- Closes the upper side of a hollow leg that carries a field robot's driven wheel.
- Datum: wheel axle; x forward, z up.
- Two parallel side plates stand 34 mm apart. Their upper edge runs through (408, 440), (290, 440), (190, 400), (−85, 55) and (−85, −50), with corners rounded by 40, 60 and 30 mm.
- A clamp plate closes the leg's front end at x 408.
- A 100 mm bearing housing passes through both plates at the axle.
- A lower strip, 140 mm away at the clamp plate and up to 190 mm further back, closes the other side. It ends at (−34, −86).
- Load: 5 kN upward at a bump, acting 140 mm outside the leg's middle, so that it twists the leg.
- Mud, rain and hosing; water mustn't collect inside.
- 300 a year.

Two open plates resist twist poorly; a closed box resists it well. Taking the whole 5 kN × 140 mm = 700 N m as twist, the box carries 60 N/mm in its walls at the clamp plate, where it is narrowest at about 42 × 140 mm. That is 20 MPa in 3 mm sheet, so 3 mm of 304 is ample and welds easily.

One strip, 34 mm wide, is laser-cut and folded three times to follow the plates. It replaces four short pieces and their joints. It lies about 4 mm inside the plates' edge, and about 2.6 to 3.5 mm at the rounded corners, which leaves a ledge for a fillet weld.

At the back it ends at z −44. The corner between it and the lower strip stays open, and water runs out there.

CAD program (build123d, mm):

```python
"""Upper leg strip."""

import math
from build123d import *

REAR_AXLE_X = 10
REAR_X = 470
REAR_W = 80
REAR_BACK = REAR_X - REAR_W / 2
LEG_W = 50
LEG_T = 6
LEG_INNER_T = 10
LEG_CLAMP_T = 12
LEG_GAP = LEG_W - LEG_T - LEG_INNER_T
LEG_REACH = REAR_BACK - LEG_CLAMP_T - REAR_AXLE_X
Z = Vector(0, 0, 1)


def corners(*points):
    return [(Vector(p[:3]), p[3] if len(p) > 3 else 0) for p in points]


def outline(points):
    """The flat face inside these corners, each rounded by its radius as far as its sides allow."""
    ps, n = [p for p, _ in points], len(points)
    ways = [(ps[(k + 1) % n] - ps[k]).normalized() for k in range(n)]
    turns = [math.radians(ways[k - 1].get_angle(ways[k])) for k in range(n)]
    cuts = [r * math.tan(turn / 2) for (_, r), turn in zip(points, turns)]
    room = [min(1, (ps[(k + 1) % n] - ps[k]).length / max(cuts[k] + cuts[(k + 1) % n], 1e-9)) for k in range(n)]
    cuts = [cut * min(room[k - 1], room[k]) for k, cut in enumerate(cuts)]
    edges = []
    for k in range(n):
        start, end = ps[k] + ways[k] * cuts[k], ps[(k + 1) % n] - ways[k] * cuts[(k + 1) % n]
        if cuts[k] > 1e-6:
            edges.append(Edge.make_tangent_arc(ps[k] - ways[k - 1] * cuts[k], ways[k - 1], start))
        if (end - start).length > 1e-6:
            edges.append(Edge.make_line(start, end))
    return Face(Wire(edges))


def normal_of(face):
    return sum((a.cross(b) for (a, _), (b, _) in zip(face, face[1:] + face[:1])), Vector()).normalized()


def folded(t, behind, *faces, r=None):
    """Sheet of thickness t with one surface through these flat outlines, bent on each edge that two of them share.
    behind: the side of the first outline on which the metal lies. r: the inside radius."""
    r = r or (t if t < 3 else 1.25 * t if t < 6 else 1.5 * t)
    faces = [list(face) for face in faces]
    if normal_of(faces[0]).dot(behind) < 0:
        faces[0].reverse()

    def shared(f, g):
        for k, m in ((k, m) for k in range(len(f)) for m in range(len(g))):
            if (f[k][0] - g[(m + 1) % len(g)][0]).length + (f[(k + 1) % len(f)][0] - g[m][0]).length < 1e-4:
                return k, m

    seams = []
    for j in range(1, len(faces)):
        if not any(shared(f, faces[j]) for f in faces[:j]):
            faces[j].reverse()
        seams.append(next((i, j, *shared(faces[i], faces[j])) for i in range(j) if shared(faces[i], faces[j])))
    normals, flats, solids = [normal_of(f) for f in faces], [list(f) for f in faces], []
    for i, j, k, m in seams:
        a, b = faces[i][k][0], faces[i][(k + 1) % len(faces[i])][0]
        along, angle = (b - a).normalized(), normals[i].get_angle(normals[j])
        inward = {i: normals[i].cross(along), j: along.cross(normals[j])}
        outside = inward[j].dot(normals[i]) > 0
        setback, spans = (r + t * outside) * math.tan(math.radians(angle) / 2), []
        for f, first in ((i, k), (j, m)):
            n, ends = len(faces[f]), []
            for corner, neighbour in ((first, (first - 1) % n), ((first + 1) % n, (first + 2) % n)):
                side = (faces[f][neighbour][0] - faces[f][corner][0]).normalized()
                side = side if side.dot(inward[f]) > 0.3 else inward[f]
                flats[f][corner] = (faces[f][corner][0] + side * (setback / side.dot(inward[f])), 0)
                ends.append((flats[f][corner][0] - a).dot(along))
            spans.append(sorted(ends))
        p, q = (a + inward[i] * setback + along * s for s in (max(spans[0][0], spans[1][0]), min(spans[0][1], spans[1][1])))
        section = Face(Wire.make_polygon([p, q, q + normals[i] * t, p + normals[i] * t]))
        solids.append(Solid.revolve(section, angle, Axis(p + normals[i] * (r + t if outside else -r), -along if outside else along)))
    solids += [Solid.extrude(outline(flat), normal * t) for flat, normal in zip(flats, normals)]
    add(solids[0].fuse(*solids[1:], tol=1e-4).clean())


def strip(t, behind, path, y0, y1):
    """A strip between y0 and y1, bent along a path of (x, z)."""
    folded(t, behind, *[corners((a[0], y0, a[1]), (a[0], y1, a[1]), (b[0], y1, b[1]), (b[0], y0, b[1])) for a, b in zip(path, path[1:])])


with BuildPart() as part:
    strip(3, -Z, [(LEG_REACH, 436), (291, 436), (192, 396), (-81, 53), (-81, -44)], -LEG_GAP / 2, LEG_GAP / 2)

result = part.part
```
